Each arm latch on our washing drone needs two identical pins, so eight an aircraft and 1,600 a year.

Both cross the latch lever, a channel 17 mm wide over its walls and 10.4 mm inside, through 4.00 mm holes. One pin is the lever's pivot and runs through a 10 mm wide aluminium lug, also bored 4.00 mm. The other slides down a shallow 7° wedge on the arm and pulls the joint tight. Looseness in the holes uses up the wedge's travel, so keep it very small.

The arm's weight puts about 160 N across each pin, shared by the lever's two walls. The pins see water, grit and daily use, must not work their way out, and must come out for service.

Strength is easy: 160 N in double shear on a 4 mm pin is about 6 MPa. Wear and play decide the rest. I use 420 stainless, which resists water and can be hardened. The pin is turned with stock on the shank, hardened, then ground.

The shank is 3.97 mm, which leaves 0.03 mm in the holes: enough to turn, and little enough for the wedge to go tight.

A 7 mm head, 1.5 mm thick, stops the pin on one side. On the other a groove for a standard 3.2 mm E-clip starts 17.1 mm under the head, so the clip sits just clear of the 17 mm lever and doesn't pinch it. The groove is 0.65 mm wide and 3.2 mm across at its floor. Past it, 2.25 mm of shank backs the clip, with a 0.5 mm chamfer to lead the pin through the aligned holes.

A grinding wheel can't cut a sharp corner under the head; it would leave a fillet that holds the head off the lever, and the clip has only 0.1 mm to spare. So the wheel runs out into a groove right under the head, 0.5 mm wide and 3.6 mm across at its floor. That still leaves 2.8 mm of the lever's 3.3 mm wall bearing on the shank.

The model, in OpenSCAD:

```openscad
// Latch pin.

$fn = 96;

LATCH_PIN_D = 4;
LATCH_PLAY = 0.03;  // between the shank and its 4 mm holes, across the diameter
LEVER_W = 17;

// A headed pin with a groove [diameter, width] for an E-clip to DIN 6799, and another under the head as grinding relief.
module pin(d, play, grip, head, groove, relief) {
    r = (d - play) / 2;
    start = -grip - 0.1;
    end = -grip - 3;

    rotate_extrude()
        polygon([
            [0, head[1]],
            [head[0] / 2 - 0.5, head[1]],
            [head[0] / 2, head[1] - 0.5],
            [head[0] / 2, 0],
            [relief[0] / 2, 0],
            [relief[0] / 2, -relief[1]],
            [r, -relief[1]],
            [r, start],
            [groove[0] / 2, start],
            [groove[0] / 2, start - groove[1]],
            [r, start - groove[1]],
            [r, end + 0.5],
            [r - 0.5, end],
            [0, end]
        ]);
}

LATCH_CLIP = [3.2, 0.65];
LATCH_RELIEF = [3.6, 0.5];  // the grinding wheel runs out here, so the head seats flat on the lever

pin(LATCH_PIN_D, LATCH_PLAY, LEVER_W, [7, 1.5], LATCH_CLIP, LATCH_RELIEF);
```
